A terminal box of thin sheet has to stand firmly on the small neck of a motor. Your part goes between them, 10,000 times a year.

Origin: the neck's centre, with y toward the pump end. Below, five 7 mm pads at (±17.5, ±11) and (0, 11) carry it, each with an M4 thread in aluminium. A soft gasket, 50 x 36 mm, fills the space round them.

Above lies the box's 1.2 mm floor, flat over x = ±31.5 and from y = -43.5 to 28.5. The joint to it is sealed by an O-ring of 50 mm bore and 2 mm cord. M4 x 16 screws come down through the floor and up to 3 mm of washers and earth ring, and need 6 mm of thread. Leads pass at (0, -4), where a grommet 19 mm across hangs 2 mm below the floor.

Stay under the box, which spans x = ±41.5 and y = -53.5 to 38.5. Coolant splashes the edges.

The O-ring runs 26 mm from the centre, outside the pads, so the part must be stiff enough not to bow away from it. I use 5 mm steel plate, 75 x 71 mm. The screws still get at least 16 − 1.2 − 3 − 5 = 6.8 mm of thread.

The outline and the 20 mm lead hole are punched; that hole clears the grommet by 0.5 mm all round. The five 4.5 mm holes are drilled, because they are smaller than the plate is thick and one lies only 2.75 mm from the lead hole.

The O-ring groove is cut afterwards, 50 mm inside, 2.7 mm wide and 1.55 mm deep. It squeezes the cord by 0.45 / 2 = 22 %. All five screw holes lie inside the ring, so none needs its own seal. The groove's outer edge, at 27.7 mm, is still under the flat of the floor, which ends at 28.5 mm.

Paint protects the steel from coolant.

CAD program (build123d, mm):

```python
"""Box seat."""

from build123d import *

NECK_SCREWS = (35, 22)
EARTH_AT = (0, 11)
LEAD_AT = (0, -4)
SEAT, SEAT_T = (75, 71, 7), 5
LEAD_HOLE = 20
ORING_BORE = 50
GROOVE_W = 2.7
GROOVE_H = 1.55


def spots(pattern):
    return [(p.position.X, p.position.Y) for p in pattern]


NECK_HOLES = spots(GridLocations(*NECK_SCREWS, 2, 2))
NECK_TAPS = [*NECK_HOLES, EARTH_AT]
CLEAR = {4: 4.5, 5: 5.5, 6: 6.6}


def turned(profile, rounds=()):
    """A solid of revolution about z from (r, z) corners; rounds: (corner's index, radius)."""
    with BuildPart() as p:
        with BuildSketch(Plane.XZ) as s:
            Polygon(*profile, align=None)
            for i, r in rounds:
                fillet(s.vertices().sort_by_distance((*profile[i], 0))[0], r)
        revolve(axis=Axis.Z)
    return p.part


def ring(d, bore, z0, z1):
    return turned([(bore / 2, z0), (d / 2, z0), (d / 2, z1), (bore / 2, z1)])


def plate(outline, thickness, holes):
    """A flat piece; holes: (diameter, places)."""
    with BuildPart() as p:
        with BuildSketch():
            add(outline)
            for d, places in holes:
                with Locations(*places):
                    Circle(d / 2, mode=Mode.SUBTRACT)
        extrude(amount=thickness)
    return p.part


blank = plate(RectangleRounded(*SEAT), SEAT_T, [(LEAD_HOLE, [LEAD_AT]), (CLEAR[4], NECK_TAPS)])
with BuildPart() as p:
    add(blank)
    add(ring(ORING_BORE + 2 * GROOVE_W, ORING_BORE, SEAT_T - GROOVE_H, SEAT_T), mode=Mode.SUBTRACT)

result = p.part
```
